This piece joins the output of a robot's roll reducer to the forearm and carries the inner ring of the forearm's bearing. Distances run forward from the reducer's output face. The output is Ø76, with twelve M4 threads on Ø57 and a Ø4 dowel 32 mm off the axis; its fixed case ends 4 mm behind that face. The crossed roller bearing, 90 × 115 × 13, lies from 2 to 15 mm. A separate sleeve of Ø76 bore presses on its inner ring and ends at 32.02 mm; its length is ground to suit the bearing that it goes with. There an aluminium adapter with a Ø43.95 spigot bears on both. The M4 screws pass through everything, with 4.4 kN each. Bending reaches 612 N m and torque 137 N m. Cables pass through the middle. 300 a year.

The bearing's ring must sit on something as stiff as itself, so the hub is turned from C45. A Ø97 collar, 5 mm thick, backs the ring. It begins 1 mm clear of the reducer's fixed case, and a 3 mm deep Ø76 recess centres it on the output.

The Ø90 seat is ground to h5, together with the collar's face and a 0.8 mm root radius, so the ring sits square and the root has no sharp notch. The seat stops 0.5 mm short of the ring's front, and the hub then steps down to Ø75.95 to take the sleeve.

The front face is ground to 32.00 mm. The sleeve stands 0.02 mm proud of it, so the adapter nips the bearing first and then rests on the hub.

Friction carries the torque: 12 × 4.4 kN × 0.15 × 28.5 mm = 226 N m, against 137. The Ø44 bore takes the adapter's spigot and leaves the cables their way.

The model, in FreeCAD:

```python
"""Roll hub. Carries the inner ring of the bearing on which the forearm hangs. Forward is +z, and the reducer's output face lies at z = 185."""

import math
import FreeCAD as App
import Part
from FreeCAD import Vector

LEAD_IN = 0.6  # chamfer of seats and spigots
PLAY = 0.05  # comes off a spigot
JOURNAL = {90: -0.005}  # goes onto a bearing's bore size to give its seat; the 90 mm seat is h5
FLOAT = 0.5  # from the end of the seat to the front of the bearing's ring
CLEARANCE = {4: 4.5}


def circle_of(pcd, count, start=0.0, at=(0, 0)):
    turns = [math.radians(start + 360 * k / count) for k in range(count)]
    return [(at[0] + pcd / 2 * math.cos(t), at[1] + pcd / 2 * math.sin(t)) for t in turns]


REDUCER_OUT_D = 76
REDUCER_THREADS = circle_of(57, 12, 15)
REDUCER_DOWEL = (32, 0)
REDUCER_DOWEL_D = 4
PILOT_DEPTH = 3  # of a link over the output of its reducer
BEARING_BORE = 90
BEARING_WIDTH = 13
ROLL_OUT_X = 185
ROLL_BEARING_X = 187
ROLL_BEARING_TO = ROLL_BEARING_X + BEARING_WIDTH
ROLL_COLLAR = 97
ROLL_ROOT = 0.8
ROLL_HUB_BORE = 44
ADAPTER_FROM = 217


def turned(profile):
    """A body of revolution about the z axis, from corners (radius, height)."""
    points = [Vector(r, 0, z) for r, z in profile]
    face = Part.Face(Part.makePolygon(points + points[:1]))
    return face.revolve(Vector(0, 0, 0), Vector(0, 0, 1), 360)


def drilled(spots, d, top, floor):
    return [Part.makeCylinder(d / 2, top - floor, Vector(x, y, floor)) for x, y in spots]


def broken(profile, *corners):
    """The profile with a lead-in chamfer at the numbered corners."""
    out = []
    for k, point in enumerate(profile):
        if k not in corners:
            out.append(point)
            continue
        here = Vector(*point, 0)
        for n in (k - 1, k + 1):
            way = (Vector(*profile[n % len(profile)], 0) - here).normalize()
            p = here + way * LEAD_IN
            out.append((p.x, p.y))
    return out


ROLL_JOURNAL = (BEARING_BORE + JOURNAL[BEARING_BORE]) / 2
ROLL_SLEEVE_BORE = REDUCER_OUT_D
ROLL_HUB_PROFILE = broken([
    (REDUCER_OUT_D / 2, ROLL_OUT_X - PILOT_DEPTH), (ROLL_COLLAR / 2, ROLL_OUT_X - PILOT_DEPTH), (ROLL_COLLAR / 2, ROLL_BEARING_X), (ROLL_JOURNAL, ROLL_BEARING_X),
    (ROLL_JOURNAL, ROLL_BEARING_TO - FLOAT), ((ROLL_SLEEVE_BORE - PLAY) / 2, ROLL_BEARING_TO - FLOAT), ((ROLL_SLEEVE_BORE - PLAY) / 2, ADAPTER_FROM),
    (ROLL_HUB_BORE / 2, ADAPTER_FROM), (ROLL_HUB_BORE / 2, ROLL_OUT_X), (REDUCER_OUT_D / 2, ROLL_OUT_X)], 0, 4, 6, 7)

hub = turned(ROLL_HUB_PROFILE)
root = [e for e in hub.Edges if isinstance(e.Curve, Part.Circle)
        and abs(e.Curve.Center.z - ROLL_BEARING_X) < 0.1 and abs(e.Curve.Radius - ROLL_JOURNAL) < 0.1]
hub = hub.makeFillet(ROLL_ROOT, root)

# reducer screws
holes = drilled(REDUCER_THREADS, CLEARANCE[4], ADAPTER_FROM, ROLL_OUT_X - 1)
# reducer dowel
holes += drilled([REDUCER_DOWEL], REDUCER_DOWEL_D, ADAPTER_FROM, ROLL_OUT_X)
hub = hub.cut(holes)

result = hub
Part.show(result)
```
